The last turning part of a robot's wrist carries the user's tool. The datum is the face on which the tool sits, with z inward.

- Tool side: 62 mm spigot, 4 mm high; 50 mm free bore; eight M4, 8 mm deep, and one 4 mm pin hole, on a 56 mm circle.
- Fixed cover from z = 5. Seal for a 75 mm shaft at z = 5 to 10.
- Crossed roller bearing 70 × 86 × 8 at z = 20 to 28, whose inner ring must be clamped.
- Ring gear behind it, from z = 28 to 44: bore 54.04 mm, six M3 screws from behind on a 62 mm circle.
- A second seal, for a 54 mm shaft, at z = 61.5 to 65.5.
- A 4 mm gauge pin must find the part's zero position from in front.
- Load: 12 kg, up to 60 mm ahead and 50 mm off the axis; 38 N m peak torque; 700°/s.
- 3,000 a year.

Two lip seals run on this part, and the M4 threads have just 1 mm of metal toward the bore and toward the spigot's edge. Both speak for steel, so it is turned from thick C45 tube, ground where seals and bearing sit, and blackened.

The diameters fall from 75 to 70 to 54 mm going inward, so bearing and gear slide on from behind. The bearing stops on the 75 mm shoulder at z = 28 − 8 = 20. The gear's seat face lies 0.3 mm inside the bearing's edge, so the six M3 pull the gear onto the inner ring and clamp it.

Torque passes by friction: six screws of about 2 kN, at 0.12 and a 36 mm radius, hold 52 N m against the peak of 38.

A tube with a 2 mm wall goes on to z = 65. It centres the gear and carries the rear seal, which keeps grease out of the bore. The gauge's hole, 5 mm deep, is in the shoulder beside the spigot.

The model, in build123d:

```python
"""Tool flange. Here z runs outward: the face on which the tool sits, the brief's z = 0, is at 100, and the tube's end, the brief's 65, at 35."""

import math
from collections import namedtuple
from build123d import *

WRIST = 100  # the face on which the tool sits
LEAD_IN, RING_LEAD_IN = 0.5, 2.5  # chamfer of seats, spigots and shaft ends; depth of the 30 degree one for a bore that an O-ring enters, of which this part has none
SLIP = 0.04
CLOSE = 0.01  # a ground journal is this much under a crossed roller bearing's bore
NIP = 0.3
PITCH = {3: 0.5, 4: 0.7, 5: 0.8, 6: 1, 8: 1.25, 10: 1.5, 12: 1.75, 20: 2.5}
TAP_DRILL = {3: 2.5, 4: 3.3, 5: 4.2, 6: 5, 8: 6.8, 10: 8.5, 12: 10.2, 20: 17.5}
MARK_D, MARK_DEPTH = 4, 5  # each axis is at zero when a two-pin gauge enters the reamed holes on both sides of its joint
Bearing = namedtuple("Bearing", "bore od width")
FLANGE_BEARING = Bearing(70, 86, 8)
FLANGE_SEAL = Bearing(75, 85, 5)
TUBE_SEAL = Bearing(54, 62, 4)
PASSAGE = 50  # free bore
SPIGOT_GROOVE = (2.4, 2)
T_GEAR_PCD = 62
T_BEARING_X = 72
FLANGE_MARK_PCD = 68.5
FLANGE_SPIGOT, FLANGE_SPIGOT_H, FLANGE_PCD, FLANGE_TUBE_X = 62, 4, 56, 35
WAYS = {"+X": (1, 0, 0), "-X": (-1, 0, 0), "+Y": (0, 1, 0), "-Y": (0, -1, 0), "+Z": (0, 0, 1), "-Z": (0, 0, -1)}


def at(x, y, z, out="+Z"):
    """A place on a face; its z points out of the metal."""
    return Location(Plane((x, y, z), {"+X": (0, 1, 0), "-X": (0, -1, 0)}.get(out, (1, 0, 0)), WAYS[out]))


def polar(r, angle):
    return r * math.cos(math.radians(angle)), r * math.sin(math.radians(angle))


def ring(place, pcd, count, first=0, step=None):
    return [place * Pos(*polar(pcd / 2, first + k * (step or 360 / count))) for k in range(count)]


Seat = namedtuple("Seat", "place d rise free mouth sealed", defaults=(0, 0, False))
BackFace = namedtuple("BackFace", "place d rise bore")
Flat = namedtuple("Flat", "place length width rise radius", defaults=(0,))
Holes = namedtuple("Holes", "places d depth kind rise fine spare", defaults=("drill", 0, 0, 0))


def pitch_of(holes):
    return holes.fine or PITCH[holes.d]


def drill_size(holes):
    if "tap" in holes.kind:
        return holes.d - holes.fine if holes.fine else TAP_DRILL[holes.d]
    return round(holes.d - 0.2, 1) if "ream" in holes.kind else holes.d


def drilled_depth(holes):
    return holes.depth + ((holes.spare or 3 * pitch_of(holes)) if holes.kind == "tap" else 1.5 * (holes.kind == "ream"))


def lead_in(seat):
    """How wide and how deep a seat's chamfer is."""
    return (RING_LEAD_IN * math.tan(math.radians(30)), RING_LEAD_IN) if seat.sealed else (LEAD_IN, LEAD_IN)


def cutter(feature):
    """What a feature takes away, standing on the origin."""
    if isinstance(feature, Flat):
        with BuildPart() as flat:
            with BuildSketch():
                RectangleRounded(feature.length, feature.width, feature.radius) if feature.radius else Rectangle(feature.length, feature.width)
            extrude(amount=feature.rise)
        return flat.part
    r = feature.d / 2
    if isinstance(feature, BackFace):
        return tube(0, feature.d, 0, feature.rise)
    if isinstance(feature, Seat):
        wide, deep = lead_in(feature)
        lead = [(r, feature.mouth - deep), (r + wide, feature.mouth), (r + wide, feature.rise)] if feature.mouth else [(r, feature.rise)]
        return revolved([(0, 0), (r, 0), *lead, (0, feature.rise)])
    core = drill_size(feature) / 2 if feature.kind in ("tap", "ream") else 0
    tip = [(0, -drilled_depth(feature)), (core, -drilled_depth(feature)), (core, -feature.depth)] if core else [(0, -feature.depth)]
    return revolved([*tip, (r, -feature.depth), (r, feature.rise), (0, feature.rise)])


def machine(features):
    """Cuts seats, flats and holes from the part that is being built."""
    for feature in features:
        tool = cutter(feature)
        add([place * tool for place in (feature.places if isinstance(feature, Holes) else [feature.place])], mode=Mode.SUBTRACT)


def revolved(points):
    """A solid about z from (radius, z) corners."""
    points = [p for k, p in enumerate(points) if p != points[k - 1]]
    with BuildPart() as solid:
        with BuildSketch(Plane.XZ):
            with BuildLine():
                Polyline(*points, close=True)
            make_face()
        revolve(axis=Axis.Z)
    return solid.part


def tube(bore, od, z0, z1):
    return revolved([(bore / 2, z0), (od / 2, z0), (od / 2, z1), (bore / 2, z1)])


Turned = namedtuple("Turned", "start outside inside groove", defaults=((), None))


def step_line(start, steps, way):
    """The (radius, z) corners along the outside (way 1) or the bore (way -1), with every sharp edge chamfered."""
    points, radii = [], [d / 2 for d, _ in steps]
    for k, (r, z0, z1) in enumerate(zip(radii, [start] + [z for _, z in steps], [z for _, z in steps])):
        drops = [way * (r - radii[n]) if 0 <= n < len(steps) else 9 for n in (k - 1, k + 1)]
        a, b = [min(LEAD_IN, round(drop / 3, 1), round((z1 - z0) / 3, 1)) if drop > 0 and r else 0 for drop in drops]
        points += [(r - way * a, z0), (r, z0 + a), (r, z1 - b), (r - way * b, z1)]
    return [p for k, p in enumerate(points) if k == 0 or p != points[k - 1]]


def turned(piece):
    inside = piece.inside or [(0, piece.outside[-1][1])]
    solid = revolved(step_line(piece.start, piece.outside, 1) + step_line(piece.start, inside, -1)[::-1])
    if piece.groove:
        (bore, z), (under, wide) = piece.groove, SPIGOT_GROOVE
        solid -= tube(bore - under, bore + 1, z - wide / 2, z + wide / 2)
    return solid


def zero_marks(*places):
    return Holes(list(places), MARK_D, MARK_DEPTH, "jig ream")


T_CLAMP_X = T_BEARING_X + FLANGE_BEARING.width
FLANGE = Turned(FLANGE_TUBE_X, [(TUBE_SEAL.bore, T_BEARING_X + NIP), (FLANGE_BEARING.bore - CLOSE, T_CLAMP_X), (FLANGE_SEAL.bore, WRIST - FLANGE_SPIGOT_H), (FLANGE_SPIGOT - SLIP, WRIST)], [(PASSAGE, WRIST)])
FLANGE_CUTS = [Holes(ring(at(0, 0, WRIST), FLANGE_PCD, 8, 22.5), 4, 8.5, "tap"), Holes(ring(at(0, 0, WRIST), FLANGE_PCD, 1, 90), 4, 6, "ream"),
               Holes(ring(at(0, 0, T_BEARING_X + NIP, "-Z"), T_GEAR_PCD, 6), 3, 6.5, "tap")]
FLANGE_MARK = zero_marks(at(FLANGE_MARK_PCD / 2, 0, WRIST - FLANGE_SPIGOT_H))

with BuildPart() as flange:
    add(turned(FLANGE))
    machine([*FLANGE_CUTS, FLANGE_MARK])

result = flange.part
```
